The encoder cable of a servo motor leaves through an opening in the housing's flat top; a lid must close that opening round the cable. Datum: the cable's axis, with x across and y toward the motor's front.

- Flat top: about 48 mm wide, from y = −17.4 to y = 20; the housing's rounded end lies at y = −18.
- M3 threads, 4.6 mm deep, at x = 14 and −17, y = 13.5 and −13.
- Gasket: 27 × 24 mm outside, 23 × 20 mm inside, centred on the axis, standing 0.3 mm proud and to be pressed flush.
- Cable grommet: made for an 11 mm hole in 2.5 mm sheet.
- The cable's twist is taken elsewhere; the lid bears the gasket's pressure and, through a flange under the grommet, the cable's pull.
- Screws should not catch on cables or hands.
- Dust and water jets, IP55.
- Yearly need: 12,000.

The grommet fixes the sheet at 2.5 mm, which is also stiff enough to press a narrow gasket evenly from four corners. A flat plate with one large hole is pierced and blanked from DC01, then countersunk and painted.

The outline is 44 × 37.5 mm. It ends flush with the housing, 0.6 mm past the flat, and covers the gasket with room to spare. The screw holes keep at least 5 mm from their centres to the edges, so each countersink has at least 2.25 mm of metal outside it.

All four holes lie outside the gasket, so the screws need no seals of their own. They are 3.5 mm with 5.5 mm countersinks. These sink 1 mm and leave 1.5 mm of straight hole under the heads, which end nearly flush. An M3 × 6 screw then enters its thread by 3.5 mm and does not reach the bottom.

CAD program (build123d, mm):

```python
"""Top plate.

The origin is the middle of the underside, 0.75 mm in front of the cable's axis; z points out of the housing.
OUTLET_Z, LID_Z and the z in LID_SCREWS are distances behind the motor's mounting face.
"""

from build123d import *

OUTLET_Z = 122
LID, LID_T, LID_R, LID_Z = (44, 37.5), 2.5, 1, 121.25
LID_SCREWS = [(x, z) for x in (14, -17) for z in (108.5, 135)]
LID_HOLE = 3.5
LID_SINK = 5.5
GROMMET_HOLE = 11
LID_HOLES, OUTLET = [(x, LID_Z - z) for x, z in LID_SCREWS], (0, LID_Z - OUTLET_Z)

with BuildPart() as part:
    with BuildSketch():
        RectangleRounded(*LID, LID_R)
        with Locations(OUTLET):
            Circle(GROMMET_HOLE / 2, mode=Mode.SUBTRACT)
    extrude(amount=LID_T)
    with Locations((0, 0, LID_T)), Locations(LID_HOLES):
        CounterSinkHole(LID_HOLE / 2, LID_SINK / 2, counter_sink_angle=90)

result = part.part
```
